This part closes the underside of a small servo and keeps its electronics in place. Sizes in mm; z = 0 is the servo's base, y runs along it.

- Case above: outline 15 x 36, seam at z = 3.8, with a recess 13.3 x 34.3 inside its edge, corners cut off round the screws.
- Control board: underside at z = 4.6, edges resting against a ledge above it; it must not drop.
- Motor at y = -10.2: 12 across, solder tags down to z = 1.6. An insulating film 0.2 thick lies beneath.
- Lead grommet at the +y end, centred on the seam: neck 5.4 wide and 3.3 high, to be squeezed to 3; inner flange 6.4 x 4.2.
- Four M1.6 screws on 11.8 x 32.8 clamp the case from below; heads 2.8 across, 0.85 high, not to stand proud.
- Nothing below z = -2.4.
- Dry rooms; often opened for service.
- 3,000 a year.

Repeated opening and the clamping of four small screws ask for a stiff cover that finds its place by itself. I mill it from 6061-T6: lip and pocket from above, base and head recesses from below.

The lip enters the case's recess with 0.05 mm of play a side. It ends at z = 4.45, so the board can drop no more than 0.15 mm and yet isn't clamped. The pocket leaves a floor of 0.8 mm. With the film on it, the motor's tags stay 0.6 mm clear.

The screw heads lie in recesses 0.9 mm deep, so they end 0.05 mm inside the base. The recesses run out through the corners. Under each head 2.9 mm of metal remains to take the clamping.

At the lead's end the notch takes the lower half of the grommet. Together with the case above it shuts to 3 mm and squeezes the neck by 0.3 mm. A wider slot behind the wall holds the inner flange, which relieves the solder joints when the lead is pulled.

CAD program (CadQuery, mm):

```python
"""Bottom cover."""

import math
import cadquery as cq

WIDTH = 15
LENGTH = 36
LOW_SEAM = 3.8
CORNER_R = 1
BASE_CHAMFER = 0.5
EDGE_BREAK = 0.1
SCREW_PITCH, RECESS_D, RECESS_DEPTH = (11.8, 32.8), 3.4, 0.9
WALL, SCREW_LAND, POCKET_R = 0.85, 1.7, 1.6
LIP_PLAY = 0.05
LIP_LEAD_IN = 0.25
LEDGE = 0.5
FLOOR_T = 0.8
SCREW_CLEAR = 1.8
END_FLOAT = 0.15
BOARD_UNDER = 4.6
GROMMET_NECK = (5.4, 3)
GROMMET_FLANGE = (6.4, 4.2)
GROMMET_SEAT = (8.6, 2.2)
COVER_LIP_TOP = BOARD_UNDER - END_FLOAT
GROMMET_SEAT_DEPTH = GROMMET_FLANGE[1] / 2 + EDGE_BREAK
GROMMET_SEAT_Y = LENGTH / 2 - WALL - GROMMET_SEAT[1] / 2


def level(z):
    return cq.Workplane("XY", origin=(0, 0, z))


def room_corners(inset):
    """The octagon inside the walls and the four screw lands."""
    x, y = WIDTH / 2 - WALL - inset, LENGTH / 2 - WALL - inset
    diagonal = sum(SCREW_PITCH) / 2 - (SCREW_LAND + inset) * math.sqrt(2)
    half = [(x, x - diagonal), (x, diagonal - x), (diagonal - y, y), (y - diagonal, y)]
    return half + [(-px, -py) for px, py in half]


def room(inset, z, height):
    return level(z).polyline(room_corners(inset)).close().extrude(height).edges("|Z").fillet(POCKET_R)


def head_recesses():
    rounds = level(0).rarray(*SCREW_PITCH, 2, 2).circle(RECESS_D / 2).extrude(RECESS_DEPTH)
    corners = (
        level(0)
        .rarray(SCREW_PITCH[0] + RECESS_D, SCREW_PITCH[1] + RECESS_D, 2, 2)
        .rect(RECESS_D, RECESS_D)
        .extrude(RECESS_DEPTH)
    )
    return rounds.union(corners)


cover = (
    level(0)
    .rect(WIDTH, LENGTH)
    .extrude(LOW_SEAM)
    .edges("|Z")
    .fillet(CORNER_R)
    .faces("<Z")
    .edges()
    .chamfer(BASE_CHAMFER)
    .faces(">Z")
    .edges()
    .chamfer(EDGE_BREAK)
)
cover = cover.cut(head_recesses())
cover = cover.cut(level(0).rarray(*SCREW_PITCH, 2, 2).circle(SCREW_CLEAR / 2).extrude(LOW_SEAM))

# The lip locates the cover and keeps the board on its ledge
lip = room(LIP_PLAY, LOW_SEAM, COVER_LIP_TOP - LOW_SEAM).faces(">Z").edges().chamfer(LIP_LEAD_IN)
pocket = room(LEDGE, FLOOR_T, BOARD_UNDER)
cover = cover.union(lip).cut(pocket)

# Lower half of the grommet's notch
neck = level(LOW_SEAM).center(0, LENGTH / 2).box(GROMMET_NECK[0], 2 * GROMMET_SEAT[1], GROMMET_NECK[1])
seat = (
    level(LOW_SEAM)
    .center(0, GROMMET_SEAT_Y)
    .slot2D(*GROMMET_SEAT)
    .extrude(GROMMET_SEAT_DEPTH, both=True)
)
cover = cover.cut(neck).cut(seat)

result = cover
```
